A microscope's lamp is dimmed with one finger, which rolls the edge of this part through a window in the stand's side. It sits on the upright shaft of a potentiometer.

Heights are from the top of the potentiometer's body. The shaft is 6 mm thick and ends at 8.2; from 1.2 upward it has a flat that leaves 4.5 mm. The stand's outer face is 13 mm from the shaft's axis. Its wall is 5 mm thick and has an opening 29 mm wide, centred on the shaft. A 1.5 mm plate, flush with the outer face, narrows this to a window 24.5 mm wide, from 1.85 to 10.35 high.

The shaft turns through 280° against about 8 N mm, and 30 N mm at its end stops. Hands may be gloved, and damp with 70% ethanol. We build 1,000 microscopes a year, with one of these in each.

The finger needs as much rim as the wall allows. From the shaft to the inner corner of the wall's opening is √(8² + 14.5²) = 16.6 mm. A wheel of 32 mm diameter clears that corner by 0.6 mm and stands 3 mm out of the face. Turning it takes 8 / 16 = 0.5 N at the rim.

I mould it in ABS, since grooves, rim and shaped bore then come in one shot. It is a cup with a 2 mm top and rim, so it cools evenly. The 32 grooves are up to 0.5 mm deep, for a damp glove. They run the full height, and their radius grows toward the closed top, so they slide out of the mould.

At 7 mm high, the rim has 0.75 mm above and below it in the window. The bore copies the shaft's flat, so the wheel cannot slip round. It is 5.6 mm deep, and the shaft's end meets its bottom. That sets the height without a gauge when the wheel is glued on.

CAD program (build123d, mm):

```python
"""Dimmer wheel. z = 0 is its open lower edge, 2.6 above the top of the potentiometer's body."""

from build123d import *

CUT = Mode.SUBTRACT
FOOT = (Align.CENTER, Align.CENTER, Align.MIN)


def turn(*outline, edge=0.3, mode=Mode.ADD):
    """Revolves an outline of (diameter, z), with its outside corners broken."""
    points = [Vector(d / 2, z) for d, z in outline]
    way = sum(a.cross(b).Z for a, b in zip(points, points[1:] + points[:1]))
    broken = []
    for a, b, c in zip(points[-1:] + points, points, points[1:] + points[:1]):
        u, v = a - b, c - b
        sharp = edge and b.X and v.cross(u).Z * way > 0 and u.get_angle(v) < 100 and min(u.length, v.length) > 2.5 * edge
        broken += [b + u.normalized() * edge, b + v.normalized() * edge] if sharp else [b]
    with BuildSketch(Plane.XZ) as s:
        Polygon(*(broken if way > 0 else broken[::-1]), align=None)
    revolve(s.sketch, Axis.Z, mode=mode)


with BuildPart() as p:
    turn((0, 7), (31.6, 7), (32, 0), (28, 0), (27.8, 5), (9.6, 5), (9.4, 0), (0, 0), edge=0)
    with PolarLocations(16.5, 32):
        Cone(1, 1.1, 7, align=FOOT, mode=CUT)
    with BuildSketch():  # for a 6 mm shaft with a flat at 4.5
        Circle(3.03)
        with Locations((3.53, 0)):
            Rectangle(4, 7, mode=CUT)
    extrude(amount=5.6, mode=CUT)

result = p.part
```
